A motor shaft turning at 36,000 rpm has to drive the first stage of a planetary gearhead: 0.027 Nm continuous, 0.04 Nm peak. This is the gear between them.

The shaft ends in a 3.003 mm stub, 4 mm long, standing out of a collar. Take the collar's face as zero and measure forward. Three bronze planets lie at 8.4 to 13.4 mm, and float 0.3 mm either way. Their centres are 5.4 mm from the axis; they have 23 teeth, module 0.3, 20°, profile shift -0.3. Before them comes a plate with a 5.2 mm hole. A wall at 14.1 mm may float 0.2 mm closer.

The gear must run true to the stub. It is greased, and steam sterilised at 134 °C with the drive. 3,000 a year.

The stub ends 4 mm from the collar and the planets begin at 8.4 mm, so I make a long gear with a socket at its rear. It is 13.5 mm long and stops 0.4 mm short of the wall at its closest.

Centre distance and shift give 13 teeth at +0.3 and a 4.68 mm tip, which passes the plate. The teeth are full for the first 6 mm, which covers the planets at their rearmost. There the 16 mm hob lifts out, and the rear stays a plain cylinder with about 0.85 mm of wall round the stub.

The socket is reamed to 2.98 mm and pressed on. Even at 50 MPa it holds about 0.18 Nm, over four times the peak. A 1.2 mm hole right through lets the air out.

The material is 420. Only the teeth are hardened, by induction, so the socket keeps its reamed size and the gear runs true without grinding.

CAD program (build123d, mm):

```python
"""Pinion. z = 0 is its front end and z points to the rear, so the collar's face is at z = 13.5."""

from math import acos, cos, degrees, pi, radians, sin, tan
from build123d import *

EDGE = 0.15  # chamfer of the ends and the socket's mouth
PRESS = 0.02  # socket under the nominal 3 mm; the stub is 0.003 over it
DRILL_ANGLE = 140
MODULE, PRESSURE_ANGLE = 0.3, 20
SUN_TEETH = 13
SHIFT = 0.3  # plus on this gear, minus on its planets
BACKLASH = 0.03
SUN_D = MODULE * (SUN_TEETH + 2 + 2 * SHIFT)
SUN_ROOT_D = MODULE * (SUN_TEETH - 2.5 + 2 * SHIFT)
BEARING_BORE = 3
JOURNAL_HOLE_D = BEARING_BORE - PRESS
PINION_L, PINION_FACE, HOB_D = 13.5, 6, 16
PINION_BORE_L, PINION_DRILL, PINION_DRILL_L = 4.3, 2.8, 4.8
PINION_VENT_D = 1.2
UP = (Align.CENTER, Align.CENTER, Align.MIN)


def boss(d, z0, z1, mode=Mode.ADD):
    """A round feature along z."""
    with Locations((0, 0, z0)):
        Cylinder(d / 2, z1 - z0, align=UP, mode=mode)


def bore(d, z0, z1):
    boss(d, z0, z1, Mode.SUBTRACT)


def drill_point(d, angle=DRILL_ANGLE):
    return d / 2 / tan(radians(angle / 2))


def drilled(d, z0, z1):
    """A blind hole from z0, full to z1, that ends in the drill's point."""
    bore(d, min(z0, z1), max(z0, z1))
    with Locations(Location((0, 0, z1), (0 if z1 > z0 else 180, 0, 0))):
        Cone(d / 2, 0, drill_point(d), align=UP, mode=Mode.SUBTRACT)


def rims(part, *places):
    """The circular edges at (diameter, z)."""
    circles = part.edges().filter_by(GeomType.CIRCLE)
    return [e for e in circles if any(abs(2 * e.radius - d) < 1e-4 and abs(e.arc_center.Z - z) < 1e-4 for d, z in places)]


def polar(r, angle):
    return r * cos(radians(angle)), r * sin(radians(angle))


def flank(teeth, shift, root_d, tip_d, thinned):
    """One involute flank from root to tip: (radius, degrees from the middle of the tooth)."""
    pressure = radians(PRESSURE_ANGLE)
    base_r = MODULE * teeth / 2 * cos(pressure)
    at_base = (pi / 2 + 2 * shift * tan(pressure) - thinned / MODULE) / teeth + tan(pressure) - pressure
    start = max(base_r, root_d / 2)
    radii = [start + (tip_d / 2 - start) * k / 2 for k in range(3)]
    points = [(r, degrees(at_base - tan(acos(base_r / r)) + acos(base_r / r))) for r in radii]
    return [(root_d / 2, points[0][1])] * (start > root_d / 2) + points


SUN_FLANK = flank(SUN_TEETH, SHIFT, SUN_ROOT_D, SUN_D, BACKLASH / 2)


def tooth_gap(teeth, side):
    """The gap that follows the tooth on +x, open beyond the tips."""
    pitch = 360 / teeth
    with BuildSketch() as gap:
        with BuildLine():
            sides = [[polar(r, a) for r, a in side], [polar(r, pitch - a) for r, a in side]]
            for points in sides:
                Line(points[0], points[1])
                ThreePointArc(*points[1:])
            ThreePointArc(sides[0][0], polar(side[0][0], pitch / 2), sides[1][0])
            Polyline(sides[0][-1], polar(side[-1][0] + MODULE, pitch / 2), sides[1][-1])
        make_face()
    return gap.sketch


def cut_teeth(teeth, side, width):
    gap = tooth_gap(teeth, side)
    extrude([gap.face().rotate(Axis.Z, k * 360 / teeth) for k in range(teeth)], width, dir=(0, 0, 1), mode=Mode.SUBTRACT)


middle = 180 / SUN_TEETH
hob = Axis((*polar((SUN_ROOT_D + HOB_D) / 2, middle), PINION_FACE), (*polar(1, middle + 90), 0))
with BuildPart() as run_out:
    revolve(Pos(0, 0, PINION_FACE) * tooth_gap(SUN_TEETH, SUN_FLANK), hob, 35)
with BuildPart() as part:
    boss(SUN_D, 0, PINION_L)
    bore(PINION_VENT_D, 0, PINION_L)
    drilled(PINION_DRILL, PINION_L, PINION_L - PINION_DRILL_L)
    bore(JOURNAL_HOLE_D, PINION_L - PINION_BORE_L, PINION_L)
    chamfer(rims(part, (SUN_D, 0), (SUN_D, PINION_L), (JOURNAL_HOLE_D, PINION_L)), EDGE)
    cut_teeth(SUN_TEETH, SUN_FLANK, PINION_FACE)
    with PolarLocations(0, SUN_TEETH):
        add(run_out.part, mode=Mode.SUBTRACT)

result = part.part
```
